A robot's wrist bends on a servo that has a driven horn on one side and a free idler on the other. On each side a link carries the motion to a bracket. Design the link, one pattern for both sides.

Datum: the wrist axis on the horn's face; x toward the bracket.
- Horn and idler: 20.5 mm across, with M2 threads on a 16 mm circle at 45°, 135°, 225° and 315°. The horn also has four more such threads, midway between these, and an 8 mm boss, 2 mm high. A screw may enter 2 mm.
- Bracket: its side is level with the horn's face, from x = 27 to 32. It has M2.5 threads, 7 mm deep, at x = 29.5, y = ±6.
- The horn side carries 4.1 N m at stall.
- A loose cable slides over the outer face, so nothing may stand proud.
- Eight a year.

Horn and bracket are level, so a flat plate reaches both. I cut it from 3 mm 6061-T6 by laser and drill it in a jig.

The cable decides the screws. All six are countersunk flush, and 3 mm is enough to sink an M2.5 head. It also suits the horn: an M2 x 5 screw goes through 3 mm and enters by the 2 mm allowed.

The outline is a 22 mm eye round the horn, running almost straight to a 21 mm wide end at the bracket. The weakest section is across the two bracket screws. Even counting those holes at their 5.6 mm mouths, 4.1 N m gives about 42 MPa there, which is low for this alloy.

An 8.1 mm hole centres the plate on the horn's boss. The horn circle has eight holes, of which four are countersunk. The other four match the horn's extra threads and stay empty.

The part in build123d (millimetres):

```python
"""Wrist cheek. From the servo's horn or idler to the bracket; its screws lie flush in the outer face (+z), since a cable slides over it. z = 0 is the middle of its thickness, 1.5 mm out from the horn's face."""

import math
from collections import namedtuple
from build123d import *

CLEAR = {2: 2.2, 2.5: 2.7, 3: 3.4, 4: 4.5}
SUNK = 5.6
SUNK_SMALL = 4.5
Servo = namedtuple("Servo", "name wide long deep head horn proud boss pcd thread reach end_holes side_holes corners")
SMALL = Servo("Small", 28.5, 46.5, 34, 11.25, 20.5, 2, 8, 16, 2, 2, (16, 12), (24, 12), (40, 22))
LARGE = Servo("Large", 33.5, 58.5, 44, 13.75, 26, 2.6, 10, 22, 2.5, 2.5, (20, 16), (32, 16), (52, 27))
PILOT = {s: s.boss + 0.1 for s in (SMALL, LARGE)}
CHEEK_EYE = 21
WRIST_CHEEK = 3
WRIST_EYE = 22
BOW_WEB = 5
BOW_HORN = -32
BOW_SCREW_X = 6
Z = Vector(0, 0, 1)
BASE = (Align.CENTER, Align.CENTER, Align.MIN)


def polar(r, angle):
    return Vector(r * math.cos(math.radians(angle)), r * math.sin(math.radians(angle)))


def heading(a, b):
    return math.degrees(math.atan2(b.Y - a.Y, b.X - a.X))


def horn_holes(servo, count=4):
    return [tuple(polar(servo.pcd / 2, 45 + 360 / count * k))[:2] for k in range(count)]


def belt(*circles):
    """The flat shape that a belt takes round circles (x, y, radius), anticlockwise; a radius of 0 is a corner, a negative one a hollow."""
    def normal(a, b):
        return heading(Vector(a[:2]), Vector(b[:2])) - math.degrees(math.acos((a[2] - b[2]) / math.dist(a[:2], b[:2])))
    runs = []
    for k, c in enumerate(circles):
        start, end = normal(circles[k - 1], c), normal(c, circles[(k + 1) % len(circles)])
        turn = (end - start) % 360 - (360 if c[2] < 0 else 0)
        runs.append([Vector(c[:2]) + polar(c[2], start + turn * f) for f in ((0, 0.5, 1) if c[2] else (0,))])
    return closed(runs)


def closed(runs):
    edges = []
    for run, following in zip(runs, runs[1:] + runs[:1]):
        if len(run) == 3:
            edges.append(Edge.make_three_point_arc(*run))
        if (run[-1] - following[0]).length > 1e-6:
            edges.append(Edge.make_line(run[-1], following[0]))
    return Face(Wire(edges))


def prism(shape, low, high, plane=Plane.XY, mode=Mode.ADD):
    """Extrudes a flat shape from low to high along the plane's normal."""
    extrude(plane.offset(low) * shape, high - low, dir=plane.z_dir, mode=mode)


def bosses(points, along, d, long, mode=Mode.ADD):
    with Locations(*(Plane(Vector(p), z_dir=along) for p in points)):
        Cylinder(d / 2, long, align=BASE, mode=mode)


def drill(points, along, d, deep):
    bosses(points, along, d, deep, Mode.SUBTRACT)


def countersink(points, along, d, mouth):
    with Locations(*(Plane(Vector(p), z_dir=along) for p in points)):
        Cone(mouth / 2, d / 2, (mouth - d) / 2, align=BASE, mode=Mode.SUBTRACT)


def on(points, z):
    return [(x, y, z) for x, y in points]


def plate(shape, thick, holes):
    """A flat piece about z = 0, with through holes {diameter: points}."""
    prism(shape, -thick / 2, thick / 2)
    for d, points in holes.items():
        drill(on(points, -thick / 2), Z, d, thick)


def horn_face(servo, count=4):
    """The holes that mate with a servo's horn or idler."""
    return {PILOT[servo]: [(0, 0)], CLEAR[servo.thread]: horn_holes(servo, count)}


web = -BOW_HORN
screws = [(web - BOW_WEB / 2, y) for y in (-BOW_SCREW_X, BOW_SCREW_X)]
with BuildPart() as cheek:
    plate(belt((0, 0, WRIST_EYE / 2), (web, 1.5 - CHEEK_EYE / 2, 1.5), (web, CHEEK_EYE / 2 - 1.5, 1.5)), WRIST_CHEEK, {**horn_face(SMALL, 8), CLEAR[2.5]: screws})
    countersink(on(screws, WRIST_CHEEK / 2), -Z, CLEAR[2.5], SUNK)
    countersink(on(horn_holes(SMALL), WRIST_CHEEK / 2), -Z, CLEAR[2], SUNK_SMALL)

result = cheek.part
```
